Each fork of the robot rolls on four load rollers, and this is the axle for one of them. To change a roller, fitters must be able to pull the axle out through the fork's side wall. With the fork's top raised, they can reach behind that wall from above.

Zero is the outer face of the fork's side wall. The wall is 5 mm thick with a 16 mm hole. A cheek plate stands at 45 to 51 mm, with a 14 mm hole. Between them the roller's inner sleeve, bore 16, fills 7.5 to 44.5 mm; the roller turns on its own bearings. At each of the fork's two front axles, a 40 mm track roller stands 1.5 mm off the wall's outer face, its centre 19 mm nearer the fork's tip and 15 mm higher than the axle's. Its M8 stud is held by a nut behind the wall. Nothing else may stand out of the wall, because pallet blocks pass close by.

In the worst case two of the four rollers carry the whole fork, 2.7 kN each. Floors are dry and dusty. We need 2400 a year.

Held at both ends, the axle sees about 2700 x 23.5 x 22 / 45.5 = 31 N m, which is 77 MPa in a 16 mm shank. It is turned from 42CrMo4, hardened and ground.

The shank is 45 mm long and slides through wall and roller. A 5.5 mm spigot, 14.03 in diameter, is pressed into the cheek so that the axle can't turn and wear the soft plate. Stepping down to 14 keeps the press fit short: the rest goes in by hand.

An E-clip in a 12 mm groove, 5.4 mm from the outer end, sits just inside the wall and stops the axle from working out. The end lies flush with the wall and has an M6 thread, so a screw draws the axle once the clip is off. At the two front axles the track roller overlaps the axle's end by 3.8 mm, so it must be unscrewed first.

CAD program (CadQuery, mm):

```python
"""Roller axle."""

import cadquery as cq

FORK_W = 164
FORK_HALF = FORK_W / 2
PIN_D = 16
PIN_PLAY = 0.03
LEAD_IN = 0.5
PRESS = 0.03  # a pin's s6 seat in its H7 hole
PIN_SPIGOT, PULL_THREAD, E_CLIP, E_CLIP_AT = 14, (6, 10), (12, 23, 1.3), 5.4  # DIN 6799: groove, outside, thickness
CHEEK_X, CHEEK_T = 34, 6
ROLLER_AXLE = (FORK_HALF - CHEEK_X - CHEEK_T / 2, CHEEK_T - 0.5)
PITCH = {3: 0.5, 4: 0.7, 5: 0.8, 6: 1, 8: 1.25, 10: 1.5}


def tap(body, face, d, depth):
    """Blind threads, drilled three pitches deeper."""
    body = body.faces(face).workplane(origin=(0, 0, 0)).hole(d, depth)
    return body.faces(face).workplane(origin=(0, 0, 0)).hole(d - PITCH[d], depth + 3 * PITCH[d])


def turned(*profile):
    """Revolves a profile of (diameter, z) about z."""
    return cq.Workplane("XZ").polyline([(d / 2, z) for d, z in profile]).close().revolve(360, (0, 0), (0, 1))


def tray_pin(shank_l, spigot_l):
    """Goes in through the fork's side wall, whose outer face is z = 0. Its spigot is pressed home, so that it cannot turn in the soft plate; an E-clip secures it, and a screw draws it out."""
    shank, spigot, end, groove = PIN_D - PIN_PLAY, PIN_SPIGOT + PRESS, shank_l + spigot_l, E_CLIP_AT + E_CLIP[2] + 0.05
    pin = turned((0, 0), (shank, 0), (shank, E_CLIP_AT), (E_CLIP[0], E_CLIP_AT), (E_CLIP[0], groove), (shank, groove), (shank, shank_l - 0.3),
                 (shank - 0.6, shank_l), (spigot, shank_l), (spigot, end - LEAD_IN), (spigot - 2 * LEAD_IN, end), (0, end))
    return tap(pin, "<Z", *PULL_THREAD)


result = tray_pin(*ROLLER_AXLE)
```
